- Job: a housing at the front of a laboratory evaporator. It carries the mains switch and the charging dock of a cordless remote.
- Datum: the base's deck, midway between two M4 tie rods 60 mm apart. The rods end 101 mm above the deck.
- Room: a pocket 86 mm wide at the deck, with its back wall 25 mm behind the datum and its front open to 30 mm.
- Switch: cut-out 22 × 19 mm, centred 28 mm forward and 18 mm up, facing front.
- Dock: two pins 24 mm apart, 9 mm back and 117 mm up, leaning back 25° from vertical. Each needs an 8.2 mm hole countersunk to 12, in a wall of 3.9 mm.
- The remote is 82 mm wide. Its face leans 24° and passes 15.5 mm forward, 128 mm up.
- A 2.4 GHz antenna is glued inside the front wall.
- Loads: remote 3 N, switch 4 N.
- Mains wires inside; ethanol wipes outside.
- 800 a year.

The antenna inside rules out metal, and the mains wiring asks for a flame-retardant grade, so this is a PC-ABS V0 moulding. It is a box open at the bottom, 85 mm wide, with 3 mm walls and 0.6° of draft, and it draws straight off its core.

The top is cut by two planes. One continues the remote's leaning face. The other is the dock's seat, square to the pins and 3.9 mm thick to match them.

Two bosses hang from the roof and take M4 melt-in inserts, so the tie rods pull the whole box down onto the deck and no screw shows. The switch opening faces forward, across the mould's opening, and needs a side slide. Four shallow grooves run up the front, in line with the draw. They are 0.9 mm deep and leave 2.1 mm of wall. The two inner ones end 13 mm above the centre of the cut-out, with plain wall from there down. If they ran on, they would pass under the switch's flange, which is 25 mm wide and 22 mm high, and leave gaps 0.9 mm deep through which ethanol from a wipe could reach the mains switch's opening. They stay open at the top, so they still draw. The pin holes lie 25° off the mould's opening, so they are drilled afterwards in a jig.

The model, in CadQuery:

```python
"""Console. The brief's datum lies at (0, -186, 24); the front faces -Y and Z is up."""

from math import cos, radians, sin, tan
import cadquery as cq

RECESS_BACK = -161
RECESS_Z = 24
LEAN, CONSOLE_X, CONSOLE_FRONT, CONSOLE_DRAFT, SEAM_Y, SEAM_Z = 24, 42.5, -214, 0.6, -201.5, 152
SWITCH_Z, SWITCH_CUT = 42, (22, 19)
TIE_RODS, TIE_BOSS_Z, CONSOLE_WALL, DOCK_WALL = [(-30, -186), (30, -186)], 119, 3, 1.3
REMOTE_DEPTH = 40
DOCK_X = 12
DOCK_DEPTH = 27
DOCK_GAP = 0.5
REMOTE = cq.Location(cq.Plane((0, SEAM_Y, SEAM_Z), (1, 0, 0), (0, -cos(radians(LEAN)), sin(radians(LEAN)))))
DOCK = cq.Location((0, 0, -REMOTE_DEPTH), (1, 0, 0), -91) * cq.Location((0, DOCK_DEPTH - REMOTE_DEPTH, 0))  # on the remote's drafted underside
GROOVE_PITCH = 11.5
GROOVES = [k * GROOVE_PITCH for k in (-1.5, -0.5, 0.5, 1.5)]
GROOVE_END = 13  # the inner grooves' foot, above the switch's centre and clear of its flange


def rod(x, y, d, z0, z1, d1):
    return cq.Workplane(obj=cq.Solid.makeCone(d / 2, d1 / 2, z1 - z0, cq.Vector(x, y, z0), cq.Vector(0, 0, 1)))


def channel(width, depth, length):
    """A shallow groove with sloping sides, under z = 0."""
    return (
        cq.Workplane("XZ")
        .workplane(offset=-length / 2)
        .polyline([(-width / 2 - 1.7, 1), (1.7 * depth - width / 2, -depth), (width / 2 - 1.7 * depth, -depth), (width / 2 + 1.7, 1)])
        .close()
        .extrude(length)
    )


CONSOLE_LEAN = tan(radians(CONSOLE_DRAFT))
SWITCH = cq.Location((0, CONSOLE_FRONT + (SWITCH_Z - RECESS_Z) * CONSOLE_LEAN, SWITCH_Z), (1, 0, 0), 90 - CONSOLE_DRAFT)
SEAT = REMOTE * DOCK * cq.Location((0, 0, -DOCK_GAP))
PINS = [(-DOCK_X, 0), (DOCK_X, 0)]


def console_body(inset):
    back = RECESS_BACK - 0.7
    body = (
        cq.Workplane("XY", origin=(0, (CONSOLE_FRONT + back) / 2, RECESS_Z))
        .rect(2 * (CONSOLE_X - inset), back - CONSOLE_FRONT - 2 * inset)
        .extrude(SEAM_Z + 10 - RECESS_Z, taper=CONSOLE_DRAFT)
    )
    for place, wall in ((REMOTE, inset), (SEAT, DOCK_WALL * inset)):
        body = body.cut(cq.Workplane(cq.Plane(place)).workplane(offset=-wall).rect(400, 400).extrude(100))
    if inset:
        return body.edges("not <Z").fillet(CONSOLE_WALL / 2)
    return body.edges().filter(lambda e: abs(e.tangentAt(0).z) > 0.8).fillet(3.5)


cavity = console_body(CONSOLE_WALL)
part = console_body(0).cut(cavity)

groove = channel(5, 0.9, 200).val()
for x in GROOVES:
    up = GROOVE_END + 100 if abs(x) < GROOVE_PITCH else 0  # half the groove's length above its foot
    part = part.cut(cq.Workplane(obj=groove.moved(SWITCH * cq.Location((0.85 * x, up, 0)))))
part = part.cut(cq.Workplane(cq.Plane(SWITCH)).box(*SWITCH_CUT, 8))

for x, y in TIE_RODS:
    part = part.union(rod(x, y, 9.6, TIE_BOSS_Z, SEAM_Z, 10.2).intersect(console_body(1.5)))
    part = part.cut(rod(x, y, 5.06, TIE_BOSS_Z, SEAM_Z, 4.4).intersect(cavity))

part = part.copyWorkplane(cq.Workplane(cq.Plane(SEAT))).pushPoints(PINS).cskHole(8.2, 12, 90, depth=5)

result = part
```
